The moving half of a lift-off hinge carries a cabinet door. Two are used per door, 2,000 a year. Distances are from the pin's axis, seen from the front with the door shut.

- The pin is 5 mm across and stands 22 mm above a collar of 9 mm, on which the leaf rests and turns through 120 degrees. The open door is lifted off upward.
- The door's inside face lies 11.9 mm in front of the axis. The inside of its edge flange lies 5.8 mm to the right.
- A foam seal on the door starts 8.7 mm to the left.
- The leaf must find its own place across the door before it is fixed.
- Worst load: 50 N on the open door's free edge, 453 mm away, levered over a stop 10 mm away: 50 x 453 / 10 / 2 = 1.1 kN from each pin, toward the flange. Local yielding at the knuckle's end is accepted.

I fold the leaf from 2.5 mm S355 and curl its end into a knuckle, 60 mm high. The bore of 5.2 mm turns freely on the 5 mm pin.

From the knuckle a tail runs forward to the door, where it turns into a foot that is welded to the inside face. A straight tail would pass the flange at a distance of 0.7 mm, and the welder would have to measure. So the tail leans outward by 5.5 degrees: its heel touches the flange just as the foot touches the face, and the two surfaces set the pin's axis.

The foot reaches 13 mm in from the flange. That leaves 1.5 mm to the foam.

Under the worst push the tail bends over 9.4 mm, from the axis to the foot: 1,100 x 9.4 / (60 x 2.5² / 6) = 165 MPa. S355 yields at 355 MPa; only the peak at the knuckle's end may pass that.

The model, in build123d:

```python
"""Door hinge leaf. Its tail leans so that the heel meets the door's flange, which locates it for welding."""

import math
from build123d import *

DOOR_T = 1.5
HINGE_INSET = 7.3
HINGE_DEPTH = 13.4
KNUCKLE_H, KNUCKLE_BORE, KNUCKLE_CURL = 60, 5.2, 280
DOOR_LEAF_T, DOOR_LEAF_FOOT, DOOR_LEAF_LEAN = 2.5, 13, 5.5
BOTH = (-1, 1)


def outline(plane, *corners):
    """A polygon that faces the way of its plane."""
    area = sum(a[0] * b[1] - a[1] * b[0] for a, b in zip(corners, corners[1:] + corners[:1]))
    with BuildSketch(plane) as sketch:
        Polygon(*(corners if area > 0 else corners[::-1]), align=None)
    return sketch.sketch


def folded(plane, t, *middle):
    """The section of a sheet along its middle line, bent with an inner radius of one thickness."""
    points = [Vector(p) for p in middle]
    ways = [(b - a).normalized() for a, b in zip(points, points[1:])]
    turns = list(zip(ways[:1] + ways, ways + ways[-1:]))
    shifts = [Vector(-(a + b).Y, (a + b).X) * (t / 2 / (1 + a.dot(b))) for a, b in turns]
    sides = {side: [p + s * side for p, s in zip(points, shifts)] for side in BOTH}
    with BuildSketch(plane) as sketch:
        Polygon(*sides[-1], *sides[1][::-1], align=None)
        for side in BOTH:
            for corner, (a, b) in list(zip(sides[side], turns))[1:-1]:
                fillet(sketch.vertices().sort_by_distance(corner)[0], t if a.cross(b).Z * side > 0 else 2 * t)
    return sketch.sketch


def add_knuckle(t, lean=0):
    """The curl about z, from which a leaf's tail leaves toward -x."""
    inner, outer = -KNUCKLE_BORE / 2, -KNUCKLE_BORE / 2 - t
    revolve(outline(Plane.YZ.rotated((0, 0, lean)), (inner, 0), (inner, KNUCKLE_H), (outer, KNUCKLE_H), (outer, 0)), Axis.Z, KNUCKLE_CURL)


t, lean = DOOR_LEAF_T, math.radians(DOOR_LEAF_LEAN)
mid, foot = (KNUCKLE_BORE + t) / 2, DOOR_T + t / 2 - HINGE_DEPTH
root = (mid * math.sin(lean), -mid * math.cos(lean))
heel = (foot, root[1] + (foot - root[0]) * math.tan(lean))
with BuildPart() as leaf:
    extrude(folded(Plane.XY, t, root, heel, (foot, DOOR_T + DOOR_LEAF_FOOT - HINGE_INSET)), amount=KNUCKLE_H)
    add_knuckle(t, DOOR_LEAF_LEAN)

result = leaf.part
```
